Three motor leads, each 2.5 mm across, rise from the winding to the connection box through a window with a sharp lower edge; this part must guard them from it, hold them still and keep a dropped nut out of the winding. The window pierces a floor that is curved about the motor's axis between radii of 87.5 and 92 mm, with its centre 20 mm to the side of the top; it is 18 mm square with 5 mm corners at a height of 93 mm above the axis, and narrows by 3° a side downward. The part slides down the leads and goes in from above, with 2 mm free round the window and the winding's head below at a radius of 81 mm; the frame reaches about 85 °C, and one shape must serve the windows left and right of the top, 40,000 a year.

Silicone stands the heat beside the winding and stretches enough to be pushed in by hand and stripped from its mould. It is compression moulded.

A skirt with 2 mm walls lines the window, 0.1 mm oversize on each side, so no lead can touch the cut edge. Below it, a bead about 0.8 mm proud snaps under that edge; its chamfer leads it in. Above, a flange of about 1.5 mm rests on the curved floor, so the bush cannot fall through. The skirt is hollow, which lets it give inward as the bead passes.

The leads run through 4 mm of silicone in holes of 2.3 mm, so each is gripped by 0.2 mm. The holes stand 4 mm apart in a cap that stops a nut. The bead ends at a radius of 86 mm, 5 mm clear of the winding's head. Front and rear are alike, so a half turn fits the bush to the opposite window.

CAD program (FreeCAD, mm):

```python
"""Lead bush."""

import math

import FreeCAD as App
import Part
from FreeCAD import Vector

FRAME_R = 93
COLLAR_R = 92.5
BORE_D = 175
WELL_R, WELL_ROOT = COLLAR_R - 0.5, FRAME_R - 18  # the curved floor's outer radius, and the height above the motor's axis where the window's block ends
LEAD_Y = 20
LEAD_W = 18
LEAD_CORNER = 5
HEAD_OUT = 81
LEAD_D = 2.5
LEAD_PITCH = 4
BUSH_Z, BUSH_T, BUSH_WALL, BUSH_FLANGE, BUSH_GRIP, BUSH_BEAD, BEAD_H = 90, 4, 2, 1.5, 0.1, 0.8, 1.5


def outline(length, width, corner, z):
    """A rounded rectangle about the z axis, as a wire at height z."""
    x, y = length / 2 - corner, width / 2 - corner
    centres = [Vector(x, y, z), Vector(-x, y, z), Vector(-x, -y, z), Vector(x, -y, z)]
    arcs = [Part.makeCircle(corner, c, Vector(0, 0, 1), 90 * i, 90 * i + 90) for i, c in enumerate(centres)]
    edges = []
    for i, arc in enumerate(arcs):
        following = arcs[(i + 1) % 4]
        edges += [arc, Part.makeLine(arc.Vertexes[-1].Point, following.Vertexes[0].Point)]
    return Part.Wire(edges)


def block(length, width, corner, z0, z1, taper):
    """A rounded block that has its size at z0 and narrows toward z1."""
    inset = abs(z1 - z0) * math.tan(math.radians(taper))
    start = outline(length, width, corner, z0)
    end = outline(length - 2 * inset, width - 2 * inset, corner - inset, z1)
    return Part.makeLoft([start, end], True, True)


def lead_window(grow=0):
    """The window in the curved floor, or a block that stands so far beyond it all round."""
    return block(LEAD_W + 2 * grow, LEAD_W + 2 * grow, LEAD_CORNER + grow, FRAME_R + grow, WELL_ROOT, 3)


BUSH_AXIS = App.Placement(Vector(0, -LEAD_Y, -BUSH_Z), App.Rotation(Vector(0, 1, 0), 90))  # the shaft's, as it lies under a lead bush


def bush_layer(grow, inside, outside):
    """The grown window between two radii of the frame."""
    window = lead_window(grow).translated(Vector(0, 0, -BUSH_Z))
    place = BUSH_AXIS * App.Placement(Vector(0, 0, -LEAD_W), App.Rotation())
    frame = ring(2 * inside, 2 * outside, 2 * LEAD_W).transformed(place.toMatrix())
    return window.common(frame).Solids[0]


def ring(bore, outside, height):
    return Part.makeCylinder(outside / 2, height).cut(Part.makeCylinder(bore / 2, height))


bore, top = BORE_D / 2, WELL_R + BUSH_WALL
bead, skirt, cap = bush_layer(BUSH_BEAD, bore - BEAD_H, bore), bush_layer(BUSH_GRIP, bore, WELL_R), bush_layer(BUSH_FLANGE, WELL_R, top)
hollow = bush_layer(-BUSH_WALL, HEAD_OUT, top - BUSH_T)

# the bead's inner face, toward the shaft
inner = [f for f in bead.Faces if isinstance(f.Surface, Part.Cylinder) and abs(f.Surface.Radius - (bore - BEAD_H)) < 1e-4][0]
bead = bead.makeChamfer(BUSH_BEAD, inner.Edges)

bush = bead.multiFuse([skirt, cap]).removeSplitter()
bush = bush.cut(hollow)
for x in (-LEAD_PITCH, 0, LEAD_PITCH):
    bush = bush.cut(Part.makeCylinder(LEAD_D / 2 - BUSH_GRIP, BUSH_Z, Vector(x, 0, -BUSH_Z / 2)))

result = bush
Part.show(result)
```
